- The top cover of a small robot head; people see it and push on it, up to 32 N.
- Datum: centre of the head's underside; x sideways, y back, z up.
- Outer form: a smooth dome, highest (114.5) at y −6. Half width 33 at z 102 and 45 at z 90; front at y −36.5 (z 102) and −46.5 (z 89); rear at 28.5 (z 102) and 41.5 (z 90).
- Seam lines: front through y −40, z 97.5, cut 35° above level; rear through y 36, z 95, cut 55° above level; sides through (±31.5,−34.5,93.5), (±39.5,−4,96.5) and (±30.5,32.5,89.5).
- Neighbouring panels stop 0.7 beyond these lines. The front and side ones move up to 0.9 when touched.
- Below are four upright posts, 7 across with M2 threads, at (±17,−20) and (±17,16), 5 to 5.6 under the skin at their centres.
- Must come off with a screwdriver. Ten yearly.

At ten a year a domed cover is printed, not moulded. ABS filament is tough enough for hands, and the outer face points up so that supports mark only the inside.

The wall is 2.4 mm. The edges stop 0.7 mm short of the seam lines, which makes gaps of 1.4 mm: a neighbour that moves its full 0.9 mm still does not touch. Outer edges are rounded to 1.1 mm.

The outline that cuts out the panel reaches 30 mm outward from the seam points, so it closes above z 115, clear of the dome. With a reach of 25 mm it would pass y −6 at z 114.1, below the top at 114.5, and plane off a visible flat about 11 mm across and up to 0.4 mm deep, where the wall would be only 2.1 mm. The dome's last section, at z 114.4, still leaves a flat about 6 mm across and 0.1 mm deep; its edge must be sanded round after printing, together with the layers' steps.

The push should go into the posts, not into a thin dome. Four bosses of 7.4 mm reach straight down from the skin and stand flat on the post tops. Each has a 4.6 mm recess from above, with a 1.6 mm floor and a 2.6 mm hole, so an M2 pan-head screw sits below the surface and clamps solid plastic against the post. All four screws point straight down, although the dome slopes there, so the panel lifts off in one direction. The recess mouths are rounded by 0.6 mm.

The model, in build123d:

```python
"""Crown panel."""

import functools
import math
from bisect import bisect
from build123d import *

RIGHT, LEFT, BACK, FORE, UP, DOWN = (1, 0, 0), (-1, 0, 0), (0, 1, 0), (0, -1, 0), (0, 0, 1), (0, 0, -1)
BOTH = (-1, 1)
HEAD_H, CROWN_Y = 114.5, -6
FLANK = [(27, 0), (33.5, 5), (42, 15), (50, 30), (53.5, 45), (54, 60), (51.5, 75), (45, 90), (33, 102)]
FACE = [(-38.5, 0), (-44.5, 5), (-51.5, 13), (-54, 23), (-53, 33), (-50, 43), (-49.5, 53), (-50.5, 65), (-50.5, 77), (-46.5, 89), (-36.5, 102)]
NAPE = [(13, 0), (21.5, 5), (34.5, 15), (45.5, 30), (51, 45), (52, 60), (49.5, 75), (41.5, 90), (28.5, 102)]
FULLNESS = [(0, 2.1, 2.3), (15, 2.1, 2.35), (50, 2.3, 2.35), (85, 2.6, 2.35), (HEAD_H, 2.3, 2)]
RIM_Z = 0.5
PANEL_WALL, LAYER = 2.4, 0.2
MIDDLE = Vector(0, -3, 51)  # the side seams' edges point here
SEAM, PANEL_EDGE = 1.4, 1.1
SEAM_TOP = [(31.5, -34.5, 93.5), (37, -20, 96.5), (39.5, -4, 96.5), (39, 11, 95), (35.5, 23, 92.5), (30.5, 32.5, 89.5)]
SEAM_ROUND = [(35.5, 35.5, 81), (40, 37.5, 68), (41.5, 37.5, 56), (41.5, 36.5, 45.5), (39.5, 33.5, 34.5), (35.5, 28.5, 23), (30, 22, 13), (26, 14, 6), (25.5, 4, 2.5),
              (27, -6.5, 1.5), (28.5, -16.5, 2.5), (30.5, -24.5, 5.5), (31, -32, 9.5), (31, -40.5, 19), (30, -44.5, 29.5), (28, -44.5, 39), (27, -45.5, 50), (27.5, -46, 61),
              (30, -45, 71), (31.5, -41.5, 83)]
BROW_SEAM = ((-40, 97.5), 145, 1.4)
CROWN_SEAM = ((36, 95), 55, 1.4)
EYE = [(24, 61.5), (30, 60), (34.5, 55.5), (35.5, 50), (33.5, 43.5), (28, 39), (21.5, 40), (16, 44.5), (13.5, 51), (14.5, 56), (18.5, 60)]
RECESS_D, RECESS_EDGE, PANEL_BOSS_D, PANEL_FLOOR, PANEL_HOLE = 4.6, 0.6, 7.4, 1.6, 2.6
FLOATING = ("forehead", "face", "right side", "left side")
FLOATING_HOLE = 3.1
PANEL_SCREWS = {
    "forehead": (BACK, [(s * x, 0, z) for s in BOTH for x, z in ((10, 58), (24.5, 90))]),
    "face": (BACK, [(s * x, 0, z) for s in BOTH for x, z in ((14.5, 38), (24.5, 15))]),
    "crown": (DOWN, [(s * 17, y, 60) for s in BOTH for y in (-20, 16)]),
    "upper rear": (FORE, [(s * x, 0, z) for s in BOTH for x, z in ((30, 55), (23, 83))]),
    "lower rear": (FORE, [(s * x, 0, z) for s in BOTH for x, z in ((29.5, 34), (23, 19.5))]),
    "right side": (RIGHT, [(0, y, z) for y, z in ((-30, 79), (-34, 27.5), (26.5, 73), (19, 27))]),
    "left side": (LEFT, [(0, y, z) for y, z in ((-30, 79), (-34, 27.5), (26.5, 73), (19, 27))]),
}


def toward(spot, way, x=None):
    """The place at spot whose z points along way."""
    return Plane(Vector(spot), x_dir=x, z_dir=Vector(way)).location


def turned(profile):
    """A solid of revolution about z from (radius, z) corners."""
    with BuildPart() as part:
        with BuildSketch(Plane.XZ):
            Polygon(*profile, align=None)
        revolve(axis=Axis.Z)
    return part.part


def rod(spot, way, d, start, end):
    """A round from start to end, measured from spot along way."""
    return Solid.make_cylinder(d / 2, end - start, Plane(Vector(spot) + Vector(way) * start, z_dir=way))


def polar(r, angle):
    return (r * math.cos(angle), r * math.sin(angle))


def between(rows, z, k):
    """Column k of rows at height z."""
    i = min(max(bisect([row[0] for row in rows], z), 1), len(rows) - 1)
    a, b = rows[i - 1], rows[i]
    return a[k] + (b[k] - a[k]) * (z - a[0]) / (b[0] - a[0])


@functools.cache
def outlines(depth):
    """Flank, face and nape as fine (z, offset) rows, depth under the skin."""
    found = []
    for rows, apex in ((FLANK, 0), (FACE, CROWN_Y), (NAPE, CROWN_Y)):
        side, points = math.copysign(1, rows[0][0]), [Vector(*p) for p in (*rows, (apex, HEAD_H))]
        curve = Edge.make_spline(points, [(points[1] - points[0]).normalized(), Vector(-side, 0)], scale=False)
        found.append([(p.Y + side * depth * t.X, p.X - side * depth * t.Y) for p, t in ((curve @ (k / 200), curve % (k / 200)) for k in range(201))])
    return found


def head_section(z, depth):
    """Half width, middle and half depth of the level section at z."""
    half, face, nape = (between(rows, z, 1) for rows in outlines(depth))
    return half, (face + nape) / 2, (nape - face) / 2


def fullness(z, u, v):
    n = between(FULLNESS, z, 2 if v > 0 else 1)
    return (abs(u) ** n + abs(v) ** n) ** (1 / n)


def level(p):
    """Under 1 inside the skin, over 1 outside."""
    if p.Z >= HEAD_H:
        return 2
    half, middle, deep = head_section(p.Z, 0)
    return fullness(p.Z, p.X / half, (p.Y - middle) / deep)


def on_skin(inside, way):
    """Where a line from inside the head comes out, and the skin's normal there."""
    near, far = 0, HEAD_H
    for _ in range(24):
        step = (near + far) / 2
        near, far = (step, far) if level(inside + way * step) < 1 else (near, step)
    p = inside + way * near
    return p, Vector(*[level(p + Vector(a) * 0.2) - level(p - Vector(a) * 0.2) for a in (RIGHT, BACK, UP)]).normalized()


@functools.cache
def head_body(depth, bottom):
    """The head's form, depth under the skin, lofted through level sections from bottom up."""
    flank = [z for z, _ in outlines(depth)[0]]
    first, rings, count = bisect(flank, bottom), [], 28
    for z in [bottom, *[flank[round(first + (196 - first) * k / 19)] for k in range(1, 20)]]:
        half, middle, deep = head_section(z, depth)
        ways = [(math.sin(a), math.cos(a)) for a in (2 * math.pi * k / count for k in range(count))]
        points = [Vector(half * u / fullness(z, u, v), middle + deep * v / fullness(z, u, v), z) for u, v in ways]
        rings.append(Wire([Edge.make_spline(points, periodic=True, parameters=list(range(count + 1)))]))
    return Solid.make_loft(rings)


@functools.cache
def panel_seats():
    """Each panel screw: its panel, the way it goes in, and where the panel's boss stands on the frame, in whole layers."""
    seats = []
    for name, (way, spots) in PANEL_SCREWS.items():
        for spot in spots:
            p, normal = on_skin(Vector(spot), -Vector(way))
            lean = math.acos(-normal.dot(Vector(way)))
            deep = max(5, (PANEL_WALL + 0.6) / math.cos(lean) + PANEL_BOSS_D / 2 * math.tan(lean))
            along = p.dot(Vector(way))
            seats.append((name, way, p + Vector(way) * (LAYER * round((along + deep) / LAYER) - along)))
    return seats


def side_cone(gap):
    """The cone from the head's middle through the seam round the left side panel, widened by gap at the skin."""
    def spread(point, x):
        ray = Vector(point) - MIDDLE
        across = Vector(0, ray.Y, ray.Z)
        return MIDDLE + (Vector(1, 0, 0) + across.normalized() * math.tan(math.atan2(across.length, ray.X) + gap / ray.length)) * x
    with BuildPart() as cone:
        for x in (6, 60):
            with BuildLine(mode=Mode.PRIVATE) as seam:
                Spline([spread(p, x) for p in SEAM_TOP])
                Spline([spread(p, x) for p in (SEAM_TOP[-1], *SEAM_ROUND, SEAM_TOP[0])])
            add(Face(seam.wire()))
        loft(ruled=True)
    return cone.part.solid()


def eye_opening(side):
    with BuildPart() as eye:
        with BuildSketch(Plane.XZ.offset(25)):
            with BuildLine():
                Spline([(side * x, z) for x, z in EYE], periodic=True)
            make_face()
        extrude(amount=40, dir=FORE)
    return eye.part


@functools.cache
def shell():
    """All panels as one, with their screw bosses and the eyes."""
    bosses = [rod(seat, way, PANEL_BOSS_D, -25, 0) for _, way, seat in panel_seats()]
    fixed, floating = (turned([(0, -25), (RECESS_D / 2, -25), (RECESS_D / 2, -PANEL_FLOOR), (d / 2, -PANEL_FLOOR), (d / 2, 1), (0, 1)]) for d in (PANEL_HOLE, FLOATING_HOLE))
    recesses = [toward(seat, way) * (floating if name in FLOATING else fixed) for name, way, seat in panel_seats()]
    room = head_body(PANEL_WALL, RIM_Z - 1).cut(*bosses)
    return head_body(0, RIM_Z).cut(room).cut(*recesses, *[eye_opening(s) for s in BOTH])


@functools.cache
def middle_band():
    cone = side_cone(SEAM / 2)
    return shell().cut(cone, cone.mirror(Plane.YZ))


def seam_line(seam, side):
    """Two corners, inside and outside the head, along one edge of a seam across it."""
    (y, z), slope, gap = seam
    along, across = Vector(polar(1, math.radians(slope))), Vector(polar(side * gap / 2, math.radians(slope + 90)))
    return [(p.X, p.Y) for p in (Vector(y, z) + across + along * reach for reach in (-35, 30))]  # so far out that the outline clears the dome's top


def outer_faces(panel):
    middles = [(face, face.position_at(0.5, 0.5) - MIDDLE) for face in panel.faces() if face.area > 1000]
    return [face for face, ray in middles if ray.length > (on_skin(MIDDLE, ray.normalized())[0] - MIDDLE).length - PANEL_WALL / 2]


def rim(panel):
    """The edges round a panel's outer face, without that of the small flat on the dome's top, which is sanded."""
    edges = [edge for face in outer_faces(panel) for edge in face.outer_wire().edges()]
    return [edge for edge in edges if sum(edge.is_same(other) for other in edges) == 1 and (edge @ 0).Z < HEAD_H - 1]


def mouths(panel):
    """The edges round its screws' recesses."""
    return [edge for face in outer_faces(panel) for wire in face.inner_wires() if wire.length < 2 * math.pi * RECESS_D for edge in wire.edges()]


corners = [*seam_line(CROWN_SEAM, 1), *seam_line(BROW_SEAM, -1)[::-1]]

with BuildPart() as panel:
    with BuildSketch(Plane.YZ):
        Polygon(*corners, align=None)
    extrude(amount=60, both=True)
    add(middle_band(), mode=Mode.INTERSECT)
    fillet(rim(panel), PANEL_EDGE)
    fillet(mouths(panel), RECESS_EDGE)

result = panel.part
```
